- Front half of a robot's head: it hides the sensors from view but lets them see. Datum: the head frame's foot, z = 0, on the neck's axis; y negative forward.
- Lidar: 65 mm square, between z = 78 and 138, infrared. It looks ahead and to both sides, out of the dome at its lower end, z = 78 to 104.
- Depth camera: face at y = -64, z = 110, tilted 25° down, infrared.
- Together they give off 8.5 W.
- Rear head shell: its edge at y = 0, about 126 mm wide at z = 28 and 148 mm at z = 118, dome top at z = 195. Its four tabs take M3 screws at y = -8: x = ±60 at z = 20, x = ±73 at z = 110. The tabs lie 2.15 mm under the outer surface.
- Neck collar: top edge at z = -16.
- Indoors; knocks from hands. 50 a year.

The sensors work in infrared, so the sheet can be black to the eye and still clear to them. Smoked polycarbonate does that and takes knocks. How much range it costs is to be measured.

At 50 a year one plug and a sheet formed over it are enough. The plug has 3° of draft so that the visor comes off, and it reaches past the seam, where the edge is trimmed. The wall is to be 2 mm, but the sheet thins as it is formed: about 61,000 mm² of visor come from an outline of about 28,000 mm², 2.2 times less. A 2 mm sheet would end near 0.9 mm, a 4 mm one near 1.8 mm, so the sheet starts at 4 mm. The wall of the first visor is to be measured, above all near the edge, where it comes out thinnest. No ribs or bosses stand in it, which leaves the sensors a smooth window.

The edge stops at y = -0.8, a narrow gap to the rear shell. The chin is cut at z = -15, 1 mm over the collar. Four 3.4 mm holes take the M3 screws, each drilled square to the surface in a jig.

Twenty-two holes of 3 mm in the brow and crown let warm air out. The lowest row is at z = 121, above the lidar's dome and above where the down-tilted camera looks.

The model, in CadQuery:

```python
"""Visor. Heights count from the robot's hip axes: z = 740 here is the brief's z = 0. x and y are the brief's."""

import math
import cadquery as cq

CLEAR = {2: 2.4, 2.5: 2.9, 3: 3.4, 4: 4.5, 5: 5.5, 6: 6.6, 8: 9}  # ISO 273, medium
THIGH, SHIN, ANKLE_HIGH = 400, 400, 70
HEAD_TOP = 1805 - THIGH - SHIN - ANKLE_HIGH
VISOR_SCREWS, VISOR_SCREW_Y, VISOR_TURN = [(60.15, 760, 14.5), (72.8, 850, 3)], -8, 5.7  # (x, z, lean) on the visor's side, which is turned so far ahead
WALL = 2
SEAM = 0.8
DRAFT, TRIM = 3, 5  # the plug's draft, and how far behind y = 0 its base lies
HEAD_ROWS = [(713, -46, 46, -60, 50, 2.4), (768, -63, 63, -86, 68, 2.4), (820, -71, 71, -96, 84, 2.3), (858, -74, 74, -97, 89, 2.3), (HEAD_TOP, -74, 74, -97, 89, 2.3)]
CHIN = 725
HEAD_DOME = 66


def polar(radius, angle):
    return radius * math.cos(math.radians(angle)), radius * math.sin(math.radians(angle))


def arch(row, slope):
    """Points and end tangents of the outline below mid, where it is widest. n: 2 an ellipse, 3 full, 6 nearly square. It leans in by slope, the draft."""
    x, y0, y1, z0, _, n, mid = row
    y, half, high = (y0 + y1) / 2, (y1 - y0) / 2, z0 - mid
    lean = min(slope * abs(high), 0.6 * half)
    turns = [k * math.pi / 400 for k in range(401)]
    rise = [abs(math.sin(t)) ** (2 / n) if 0 < k < 400 else 0 for k, t in enumerate(turns)]
    fine = [cq.Vector(x, y + (half - lean * r) * math.copysign(abs(math.cos(t)) ** (2 / n), math.cos(t)), mid + high * r) for t, r in zip(turns, rise)]
    run = [0]
    for a, b in zip(fine, fine[1:]):
        run.append(run[-1] + (b - a).Length)
    points = [fine[0]]
    for k in range(1, 12):
        s = run[-1] * k / 12
        i = sum(r <= s for r in run) - 1
        points.append(fine[i] + (fine[i + 1] - fine[i]) * ((s - run[i]) / (run[i + 1] - run[i])))
    points.append(fine[-1])
    return points, [cq.Vector(0, -lean, way * high).normalized() * (run[-1] / 12) for way in (1, -1)]


def cross_section(points, ways):
    """An arch that a straight line closes."""
    curve = cq.Edge.makeSpline(points, tangents=ways, parameters=list(range(13)), scale=False)
    return cq.Wire.assembleEdges([curve, cq.Edge.makeLine(points[-1], points[0])])


def rounded(row, depth):
    """Rows that close the upper end over depth with a dome."""
    x, y0, y1, z0, z1, n, mid = row
    y, out = (y0 + y1) / 2, []
    for f in (1, 0.99, 0.97, 0.93, 0.87, 0.8, 0.7, 0.6, 0.5, 0.4, 0.3, 0.2, 0.12):
        out.append((x - depth * (1 - math.sqrt(1 - f * f)), y + (y0 - y) * f, y + (y1 - y) * f, mid + (z0 - mid) * f, mid + (z1 - mid) * f, n, mid))
    return out


def even(rows):
    """Rows at even steps, on curves that pass through the given ones and never overshoot them: a loft through uneven sections bulges."""
    steps = [math.hypot(b[0] - a[0], max(abs(v - u) for u, v in zip(a[1:5], b[1:5]))) for a, b in zip(rows, rows[1:])]
    rates = [[(v - u) / h for u, v in zip(a, b)] for a, b, h in zip(rows, rows[1:], steps)]
    slopes = [rates[0], *([2 * p * q / (p + q) if p * q > 0 else 0 for p, q in zip(a, b)] for a, b in zip(rates, rates[1:])), rates[-1]]
    out, count = [], min(max(round(sum(steps) / 17), 20), 40)
    for i in range(count):
        s, k = i * sum(steps) / (count - 1), 0
        while k < len(steps) - 1 and s > steps[k]:
            s, k = s - steps[k], k + 1
        t, h = s / steps[k], steps[k]
        out.append([(1 + 2 * t) * (1 - t) ** 2 * a + t * (1 - t) ** 2 * h * p + t * t * (3 - 2 * t) * b + t * t * (t - 1) * h * q for a, b, p, q in zip(rows[k], rows[k + 1], slopes[k], slopes[k + 1])])
    return out


UPRIGHT = cq.Plane((0, 0, 0), (0, 0, 1), (0, 1, 0))  # rows rise: z, x, y
FAR = 250


def neighbours(items):
    return list(zip(items[:1] + items[:-1], items[1:] + items[-1:]))


def head_plug(wall=0):
    """The front half of the head, with draft; it reaches past the seam, where it is trimmed. With wall: what an even sheet of that thickness covers."""
    rows, sections = [(*r, TRIM) for r in HEAD_ROWS], []
    rows = even(rows[:-1] + rounded(rows[-1], HEAD_DOME))
    steep = [min(math.hypot(1, max(abs(b[1] - a[1]), abs(b[2] - a[2])) / (b[0] - a[0])), 4) for a, b in neighbours(rows)]
    arches = [arch(r, math.tan(math.radians(DRAFT)) * s) for r, s in zip(rows, steep)]
    for (points, ways), (before, after) in zip(arches, neighbours([points for points, _ in arches])):
        inside = points
        if wall:
            around = [ways[0], *(b - a for a, b in neighbours(points)[1:-1]), ways[1]]
            inside = [p - (b - a).cross(t).normalized() * wall for p, a, b, t in zip(points, before, after, around)]
            for k in (0, -1):
                inside[k] = cq.Vector(inside[k].x, inside[k].y, points[k].z + 1)
            if points is before or points is after:  # the ends stay flat
                inside = [cq.Vector(inside[6].x, p.y, p.z) for p in inside]
        sections.append(cross_section(inside, ways).moved(cq.Location(UPRIGHT)))
    *others, base = sorted(cq.Solid.makeLoft(sections).Faces(), key=lambda face: face.Center().y)
    return cq.Solid.makeSolid(cq.Shell.makeShell([cq.Face.makeFromWires(base.outerWire()), *others]))


VISOR_VENTS = [(around, up) for up, count in ((0, 7), (16, 7), (32, 5), (48, 3)) for around in range(-9 * (count - 1), 9 * count, 18)]


def vent_plane(around, up):
    flat, rise = polar(1, up)
    return cq.Plane((0, -18, HEAD_TOP - HEAD_DOME - 8), normal=(*polar(flat, around - 90), rise))


def visor_planes():
    """The screws that hold the visor on the head shell's tabs."""
    planes = []
    for x, z, lean in VISOR_SCREWS:
        flat, rise = polar(1, lean)
        for s in (1, -1):
            planes.append(cq.Plane((s * x, VISOR_SCREW_Y, z), normal=(*polar(flat, -90 + s * (90 - VISOR_TURN)), -rise)))
    return planes


front = cq.Workplane("XY").box(2 * FAR, FAR - SEAM, 4 * FAR - CHIN, centered=False).translate((-FAR, -FAR, CHIN))
part = cq.Workplane(obj=head_plug()).cut(cq.Workplane(obj=head_plug(WALL))).intersect(front)
for vent in VISOR_VENTS:
    part = part.cut(cq.Workplane(vent_plane(*vent)).workplane(offset=55).circle(1.5).extrude(40))
for plane in visor_planes():
    part = part.cut(cq.Workplane(plane).workplane(offset=-2 * WALL).circle(CLEAR[3] / 2).extrude(4 * WALL))

result = part
```
